- Fixes an actuator's end to the front of a 35 mm square tube, so that fitters can move it along the tube.
- Datum: centre of the plate's contact face on the tube.
- Held by two square M6 U-bolts round the tube, legs 41.2 mm apart; the nuts are 10 mm across flats.
- Carries two ears, 6 mm thick with a 23 mm gap, whose feet are 18 mm high and centred on the datum. The actuator's pin lies 18 mm in front of the datum.
- Load: 3 kN through the ears, pushing and pulling by turns. In part of its range the actuator also pulls along the tube with up to 1.9 kN.
- Indoors. 60 a year.

The pull is the harder case, since a push goes straight into the tube. Each ear then draws 1.5 kN, and its centre lies 6.1 mm inside the U-bolt's legs. The plate bends by 9.2 Nm over its 54 mm height. At 4 mm thick that is 64 MPa, less than the nuts cause when they are tightened. The pull along the tube tips the clamp and raises the 64 MPa to about 90 MPa in one half.

Only friction keeps the clamp from slipping along the tube, so the plate is 4 mm of S700MC, and its nuts are tightened to 5 Nm, or some 4.2 kN a leg. When the actuator pulls with 1.9 kN along the tube, it also pulls with 2.3 kN away from it. The nuts bend the plate as well: the tube's corners have a radius of 4.5 mm, so the legs stand 7.6 mm outside the flat that bears the plate, and 4 mm of S235 would yield at 2.2 kN a leg. With a friction of 0.15 on the tube's front and back, that would hold 0.15 × (8.8 + 6.5) = 2.3 kN, a margin of only 1.2. With S700MC and 4.2 kN a leg the clamp holds 0.15 × (16.8 + 14.5) = 4.7 kN, a margin of 2.5. The plate is then at about 440 MPa, where this steel stands 700 MPa; at 3 mm thick it would be at some 790 MPa. A 6 mm plate of S235 would hold as much, but the actuator's eye, 12 mm in radius, would touch it unless the pin moved out beyond its 18 mm.

The U-bolts sit 38 mm apart. This leaves some 4 mm between each nut's corner and the foot of an ear, enough for the weld, and gives the clamp a long base against tipping along the tube.

The outline is a plain rectangle, 57.2 × 54 mm with 6 mm corners, which leaves 8 mm from each hole's centre to the edges. It is laser-cut with 6.6 mm holes, welded to its ears with short beads, since long heating softens S700MC, and zinc plated.

The part in build123d (millimetres):

```python
"""Clamp plate."""

from build123d import *

CUT = Mode.SUBTRACT
SIDES = (-1, 1)
CLEAR = {3: 3.4, 4: 4.5, 5: 5.5, 6: 6.6, 8: 9, 10: 11}
ARM = (35, 2, 3.5)
ARM_HALF = ARM[0] / 2
LEG_M6 = ARM_HALF + 3.1
THIN = 4  # S700MC; S235 would yield before the nuts reach their 5 Nm
UPRIGHT_BOLT = 19


def corners(x, y):
    return [(i * x, j * y) for i in SIDES for j in SIDES]


def plate(size, thickness, holes, d, radius=6, centre=(0, 0)):
    with BuildSketch() as face:
        with Locations(centre):
            RectangleRounded(*size, radius)
        with Locations(*holes):
            Circle(d / 2, mode=CUT)
    extrude(face.sketch, thickness)


with BuildPart() as part:
    plate((2 * LEG_M6 + 16, 2 * UPRIGHT_BOLT + 16), THIN, corners(LEG_M6, UPRIGHT_BOLT), CLEAR[6])

result = part.part
```
